In our benchtop chiller, this part carries the fan and leads its air into the condenser. Sizes are in mm from the fan's axis at its mounting face: x right, y back, z up.

- Fan: in front, 200 square, bore 190, four 4.5 holes on a 176 square, 1.4 kg.
- Condenser fins: x -104 to 104.4, z ±105, starting at y 22. The condenser, about 1.3 kg, hangs on your part by its end plates. Their outer faces are at x -105.2 and 107.4, their front edges at y 6. Both have M4 threads at y 14, z ±70. The left plate has a third at z 0, whose screw also holds a pipe clip.
- Base: top face at z -112.9. Shelf: underside at z 112.8, pressing down with about 70 N. Both have 4.5 holes at x -67 and 43, y 13. Each also carries a foam strip, at y 25 to 35, that closes the 7.8 mm gap between it and the fins.

The air is damp and up to 35 °C before the compressor warms it. We need 1,500 a year.

The part has to hold the fan and condenser, prop the shelf and keep the air together. One galvanised sheet, 1.21 mm thick, does this: laser cut, with four rims bent back. The zinc suits the damp air.

The hole is 190 mm, like the fan's bore. It covers 28,400 mm² of a fin face of 208 × 210 = 43,800 mm², so a third of the fins lies outside it. The 20.8 mm between sheet and fins lets air spread to the corners.

The rims are 24 mm deep. At the sides they lap 18 mm over the end plates, so little air escapes there. They also turn the narrow strips beside the hole, 11.4 and 13.7 mm wide, into stiff angles. These carry the shelf at 70 N / 80 mm², under 1 MPa.

Holes of 5.4 mm take pressed-in nuts for fan, base and shelf, because no hand reaches behind the sheet once the condenser is on. The rims stop 2.9 mm short of the corners, so that the bends don't run into each other.

The part in FreeCAD (millimetres):

```python
"""Shroud, where it stands in the chiller: the fan's axis meets its mounting face at (7, 298, 156). x right, y back, z up."""

import math

import FreeCAD as App
import Part
from FreeCAD import Vector

X, Y, Z = Vector(1, 0, 0), Vector(0, 1, 0), Vector(0, 0, 1)
LEFT, RIGHT = -1, 1
HAND = {LEFT: "Left", RIGHT: "Right"}
T, BASE_T = 1.21, 1.9  # 18 and 14 gauge
RELIEF = 2 * T + 0.5
BOTTOM = 40
BASE_Z = BOTTOM + T
FLOOR = BASE_Z + BASE_T
SHELF_Z = 270
FINS = 83
FIN = 0.15
FIN_PITCH = 2.54
FIN_X = -97
FIN_Z = 156
PLATE_COLLAR = 1.8
PACK = {LEFT: FIN_X, RIGHT: FIN_X + (FINS - 1) * FIN_PITCH + FIN}
PLATE_X = {LEFT: PACK[LEFT] - T, RIGHT: PACK[RIGHT] + PLATE_COLLAR + T}  # the end plates' outer faces
SHROUD_Y = 298
SHROUD_RIM = 24
FAN_X = 7
FAN_BORE = 190
FAN_HOLES = 176
FAN_FLANGE = 4
DRIER_CLIP = 1.2


def corners(size, at=(0, 0)):
    return [(at[0] + i * size[0] / 2, at[1] + j * size[1] / 2) for i in (-1, 1) for j in (-1, 1)]


CLINCH = 5.4
CLEAR = 4.5
SHROUD_FIX = [(x, SHROUD_Y + 13) for x in (-60, 50)]
# hole diameter, points, way, grip
FIXINGS = {
    "shroud": (CLINCH, [(x, y, FLOOR) for x, y in SHROUD_FIX], -Z, BASE_T),
    "shelf": (CLINCH, [(x, y, SHELF_Z - T) for x, y in SHROUD_FIX], Z, T),
    "fan": (CLINCH, [(x, SHROUD_Y, z) for x, z in corners((FAN_HOLES, FAN_HOLES), (FAN_X, FIN_Z))], -Y, FAN_FLANGE),
    "drier": (CLEAR, [(PLATE_X[LEFT], SHROUD_Y + 14, FIN_Z)], -X, T + 2 * DRIER_CLIP),
}
for s, hand in HAND.items():
    FIXINGS[f"{hand} end plate"] = (CLEAR, [(PLATE_X[s], SHROUD_Y + 14, FIN_Z + z) for z in (-70, 70)], X * s, T)


def hole(point, way, d, reach=2.5):
    return Part.makeCylinder(d / 2, 2 * reach, Vector(*point) - way * reach, way)


def fixing_holes():
    return [hole(point, way, d, grip + 1) for d, points, way, grip in FIXINGS.values() for point in points]


def rounded(points, r):
    """Edges along a line of points, with its square corners rounded to r."""
    edges, start = [], points[0]
    for a, p, b in zip(points, points[1:], points[2:]):
        u, v = (a - p).normalize(), (b - p).normalize()
        middle = p + (u + v) * (r * (1 - math.sqrt(0.5)))
        edges.append(Part.LineSegment(start, p + u * r).toShape())
        edges.append(Part.Arc(p + u * r, middle, p + v * r).toShape())
        start = p + v * r
    edges.append(Part.LineSegment(start, points[-1]).toShape())
    return edges


def folded(line, across, t=T):
    """Sheet folded square along a line of points and drawn out across it; the metal lies left of the line, inside the bends."""
    points = [Vector(*p) for p in line]
    axis = Vector(across).normalize()
    lefts = [axis.cross(b - a).normalize() for a, b in zip(points, points[1:])]
    pairs = list(zip(lefts[:1] + lefts, lefts + lefts[-1:]))
    back = [p + (a + b) * (t / (1 + a.dot(b))) for p, (a, b) in zip(points, pairs)]
    edges = rounded(points, 2 * t)
    edges.append(Part.LineSegment(points[-1], back[-1]).toShape())
    edges += rounded(back[::-1], t)
    edges.append(Part.LineSegment(back[0], points[0]).toShape())
    return Part.Face(Part.Wire(edges)).extrude(across)


x0, x1, z1, y1 = PLATE_X[LEFT] - T, PLATE_X[RIGHT] + T, SHELF_Z - T, SHROUD_Y + SHROUD_RIM
x, z = x0 + RELIEF, FLOOR + RELIEF
sides = folded([(x0, y1, z), (x0, SHROUD_Y, z), (x1, SHROUD_Y, z), (x1, y1, z)], Z * (z1 - RELIEF - z))
ends = folded([(x, y1, z1), (x, SHROUD_Y, z1), (x, SHROUD_Y, FLOOR), (x, y1, FLOOR)], X * (x1 - RELIEF - x))
shroud = sides.fuse(ends).removeSplitter()
shroud = shroud.cut([hole((FAN_X, SHROUD_Y, FIN_Z), Y, FAN_BORE)] + fixing_holes())

result = shroud
Part.show(result)
```
